A lifting cylinder acts on a 16 mm pin that sticks out from the side of a robot's arm. This part keeps the cylinder's eye at its place on the pin: the arm's face is at zero and the eye's near side at 26 mm. The pin is 15.98 mm thick up to 23.9 mm and then steps down to 12 mm for the eye. It slips through 16 mm holes in the arm and has its head on the far side. The pin itself carries the cylinder's force, so only small sideways forces reach this part. When the arm folds, its upper half passes 12 mm from the pin's axis. It is used outdoors, on 30 robots a year.

Without a stop the eye could slide 2.1 mm along the pin toward the arm, as far as the pin's step, then push the loose pin back through the arm and pull the cylinder out of line. A plain sleeve is enough, and since it carries hardly any force it is 6061-T6, turned and bored from bar in one piece.

It is 25.9 mm long, which leaves 0.1 mm beside the eye so that the eye swings freely. The 16.2 mm bore slips over the pin and the sleeve reaches 2 mm past its step, so the eye stops on the sleeve's end before it gets to the step.

Outside it is 22 mm for the first 18 mm, which keeps it 1 mm clear of the folding arm. A short cone then brings it down to 19 mm at the eye.

CAD program (CadQuery, mm):

```python
"""Link spacer. Z runs along the pin from the middle of the arm, so the arm's face lies at z = 20."""

import cadquery as cq

link_w = 40
cylinder_x = 52
eye_w = 12

link_half = link_w / 2
eye_inner = cylinder_x - eye_w / 2 - 0.1
# (diameter, z)
link_spacer_profile = [(16.2, link_half), (22, link_half), (22, 38), (19, 41), (19, eye_inner), (16.2, eye_inner)]

result = (
    cq.Workplane("XZ")
    .polyline([(d / 2, z) for d, z in link_spacer_profile])
    .close()
    .revolve(360, (0, 0, 0), (0, 1, 0))
)
```
